- The part seals the lower seam of a small plastic servo case against rain and mud.
- It lies in a rectangular groove that runs all round. The groove's outer wall measures 39.2 x 19.0 mm with 0.8 mm corners; its inner wall is 0.7 mm further in.
- With the case shut the groove is 0.65 mm high.
- The inner wall is missing for 6.5 mm on each long side, beside the motor.
- At the middle of one short side it crosses a soft rubber nose 5.2 mm wide, which stands 0.1 mm into the groove.
- Four 2 mm screws at the corners close the seam, so the force must stay low.
- It is laid in by hand with the case upside down, and must stay there.
- 200,000 a year.

Four small screws in plastic can't press a wide, hard gasket flat, so this is a thin ring of soft TPE. It is 0.45 mm wide and 0.9 mm high when free, and the closed groove squeezes it by 0.25 mm, or 28%.

Rubber needs somewhere to go. The section is about 0.37 mm² and the groove 0.7 x 0.65 = 0.46 mm², so it fills some four fifths and the seam still shuts. Edges rounded by 0.2 mm make first contact over a narrow line.

The outside has the size of the groove's outer wall. The ring therefore lies snug while the case is upside down, and it needs no inner wall beside the motor. A ring moulded to shape has no joint to leak, as cut cord would, and it turns the tight corners without bunching.

CAD program (CadQuery, mm):

```python
"""Lower gasket."""

import math
import cadquery as cq

CASE_L, CASE_W, CASE_R = 40.4, 20.2, 1.4
MIDDLE_H = 16.3
DRAFT = 0.5
EDGE_R = 0.5
SKIRT = 0.45
GASKET_W, GASKET_H, GASKET_R = 0.45, 0.9, 0.2  # drawn at its free height, which the rebate squeezes by 0.25
WAIST = MIDDLE_H * math.tan(math.radians(DRAFT))  # how far the lower seam lies inside the upper one


def outline(inset, height):
    """The case's plan, set in from the upper seam."""
    return (
        cq.Workplane("XY")
        .box(CASE_L - 2 * inset, CASE_W - 2 * inset, height)
        .edges("|Z")
        .fillet(max(CASE_R - inset, EDGE_R))
    )


inset = WAIST + SKIRT

gasket = (
    outline(inset, GASKET_H)
    .cut(outline(inset + GASKET_W, GASKET_H))
    .faces("|Z")
    .edges()
    .fillet(GASKET_R)
)

result = gasket
```
